This plate carries ten syringe drives in the head of a laboratory dispenser. Datum: the middle of the ten syringes, and the plate's underside.

- Front support on top at y −80, at most 10 kg with its drives: M5 from below, x −82/−10/62; 4 mm dowels at x −46/26.
- Rear support on top, which is bolted to the frame at y 113: M5 from below, x −62/10/82, y 82/103; dowels (−26, 80), (46, 80).
- Between them drives and leads pass through, 196 × 147.
- Socket plate underneath, pulled down with 680 N while the drives push the two supports up as hard: M4 from below, x ±108, y −66/0/66. Its 4 mm dowels, (−108, −20) and (108, 20), stand 8 proud and must set its place without binding.
- Hood: M4 from below, (±154.5, ±70). Inside it is x ±166, y −91 to 93, open at the back over 282.
- Board brackets on top: M4, (±120, ±42).

The tips must not sag by more than 0.1 mm. 100 a year.

The front drives hang on whatever metal is left beside the opening, so stiffness sets the thickness. The plate is milled from 6061, 15 mm thick, with a 200 × 148 mm window. This leaves a strip 63 mm wide on each side.

With 98 N at 151 mm from the rear support, the strips sag 98 × 151³ / (3 × 69,000 × 35,400) = 0.05 mm. At 10 mm thick it would be 0.16 mm. The stress is about 4 MPa through the screw holes.

At the back a 280 mm wide part runs on to the frame's face under the rear support. The 680 N from below is 113 N on each of six M4 threads.

One socket dowel has a reamed hole, the other a 4.06 mm slot that points at the first. Together they fix place and angle, and an error in their spacing can't jam them. Both are cut in one set-up. The heads of the support and hood screws are sunk into the underside.

CAD program (build123d, mm):

```python
"""Head plate."""

import math
from build123d import *

HIGH = (Align.CENTER, Align.CENTER, Align.MAX)
DOWN = (0, 0, -1)
SIDES = (-1, 1)
CLEAR = {2: 2.4, 2.5: 2.9, 3: 3.4, 4: 4.5, 5: 5.5, 6: 6.6, 8: 9}
CBORE = {2.5: 5, 3: 6, 4: 8, 5: 9.5, 6: 11, 8: 15}
LEAD_IN = 0.4  # chamfer at the mouth of a seat
FIT = 0.02  # a seat is reamed this much under to grip a dowel, or over to let a part go or to take retaining compound
SEAT_Y = 2
COVER_WALL, COVER_DRAFT = 3, 2
HOOD_Z = 275
HOOD_HALF = 170.6
BLOCK_HALF = 12
BOND = 0.12
HEAD_Y = -111
WELL = 9  # ANSI/SLAS 4 well pitch
CHANNEL_PITCH = 4 * WELL
ROW = [k * CHANNEL_PITCH for k in range(-2, 3)]
SOCKET_T = 12
SOCKET_TOP = HOOD_Z + SOCKET_T
SOCKET_SCREWS = [(s * 108, y) for s in SIDES for y in (-66, 0, 66)]
SOCKET_PINS = [(s * 108, s * 20) for s in SIDES]
PIN_SLOT_L, PIN_SLOT_W, PIN_SLOT_DEPTH = 6, 4.06, 9  # in the head plate the first dowel has a reamed hole, and the second a slot that points at it
PLATE_W, PLATE_T, PLATE_FRONT, PLATE_BACK, PLATE_R = 326, 15, -88, 90, 12
PLATE_TOP = SOCKET_TOP + PLATE_T
BANK_W, BANK_FACE = 200, 73.5  # the window in which the two banks stand
MOUNT_W = 280
MOUNT_Y = SEAT_Y - HEAD_Y
SUPPORT_Y = 80
SUPPORT_SHIFT = 10
FRONT_SUPPORT_SCREWS = [(x - SUPPORT_SHIFT, -SUPPORT_Y) for x in ROW[::2]]
REAR_SUPPORT_SCREWS = [(x + SUPPORT_SHIFT, y) for x in ROW[::2] for y in (82, 103)]
SUPPORT_PINS = [(x + s * SUPPORT_SHIFT, s * SUPPORT_Y) for s in SIDES for x in ROW[1::2]]  # the front pair, then the rear pair
HOOD_BLOCK_X = HOOD_HALF - COVER_WALL - (PLATE_TOP - HOOD_Z) * math.tan(math.radians(COVER_DRAFT)) - BOND - BLOCK_HALF
HOOD_SCREWS = [(s * round(HOOD_BLOCK_X, 1), t * 70) for s in SIDES for t in SIDES]
CARD_X = 104
CARD_SCREWS = [(CARD_X + 16, t * 42) for t in SIDES]


def facing(point, out, across=None):
    """A place whose z axis points out of the work."""
    return Plane(point, x_dir=across, z_dir=out).location


def bore(points, out, d, depth, lead=0):
    """Holes from a face, with a lead-in chamfer where something is pressed in."""
    with Locations(*[facing(p, out) for p in points]):
        Cylinder(d / 2, depth, align=HIGH, mode=Mode.SUBTRACT)
        if lead:
            Cone(d / 2, d / 2 + lead, lead, align=HIGH, mode=Mode.SUBTRACT)


def counterbored(points, out, d, sink, through):
    bore(points, out, CBORE[d], sink)
    bore(points, out, CLEAR[d], through)


def on_z(points, z):
    return [(x, y, z) for x, y in points]


def span(u0, u1, v0, v1, r=0, mode=Mode.ADD):
    """A rectangle in the current sketch, by its edges."""
    with Locations(((u0 + u1) / 2, (v0 + v1) / 2)):
        if r:
            RectangleRounded(abs(u1 - u0), abs(v1 - v0), r, mode=mode)
        else:
            Rectangle(abs(u1 - u0), abs(v1 - v0), mode=mode)


def near(vertices, *points):
    """The sketch corners at these points, and at their mirror images in x."""
    return [v for v in vertices if any(abs(abs(v.X) - abs(u)) + abs(v.Y - w) < 0.01 for u, w in points)]


def pin_slot():
    (x0, y0), (x1, y1) = SOCKET_PINS
    with BuildSketch() as slot:
        with Locations((x1, y1)):
            SlotOverall(PIN_SLOT_L, PIN_SLOT_W, rotation=math.degrees(math.atan2(y1 - y0, x1 - x0)))
    return slot.sketch


with BuildPart() as plate:
    with BuildSketch() as outline:
        span(-PLATE_W / 2, PLATE_W / 2, PLATE_FRONT, PLATE_BACK, PLATE_R)
        span(-MOUNT_W / 2, MOUNT_W / 2, 0, MOUNT_Y)
        fillet(near(outline.vertices(), (MOUNT_W / 2, PLATE_BACK)), 4.5)
        RectangleRounded(BANK_W, 2 * BANK_FACE + 1, 4.5, mode=Mode.SUBTRACT)
    extrude(amount=PLATE_T)
    counterbored(on_z(FRONT_SUPPORT_SCREWS + REAR_SUPPORT_SCREWS, 0), DOWN, 5, 6, PLATE_T)
    counterbored(on_z(HOOD_SCREWS, 0), DOWN, 4, 5, PLATE_T)
    bore(on_z(SOCKET_SCREWS + [(s * x, y) for s in SIDES for x, y in CARD_SCREWS], 0), DOWN, 4, PLATE_T)
    bore(on_z(SOCKET_PINS[:1], 0), DOWN, 4 + FIT, PLATE_T, LEAD_IN)
    extrude(pin_slot(), amount=PIN_SLOT_DEPTH, mode=Mode.SUBTRACT)
    chamfer([e for e in plate.edges().group_by(Axis.Z)[0] if (e.center() - Vector(SOCKET_PINS[1])).length < PIN_SLOT_L], LEAD_IN)
    bore(on_z(SUPPORT_PINS, 0), DOWN, 4 - FIT, PLATE_T, LEAD_IN)

result = plate.part
```
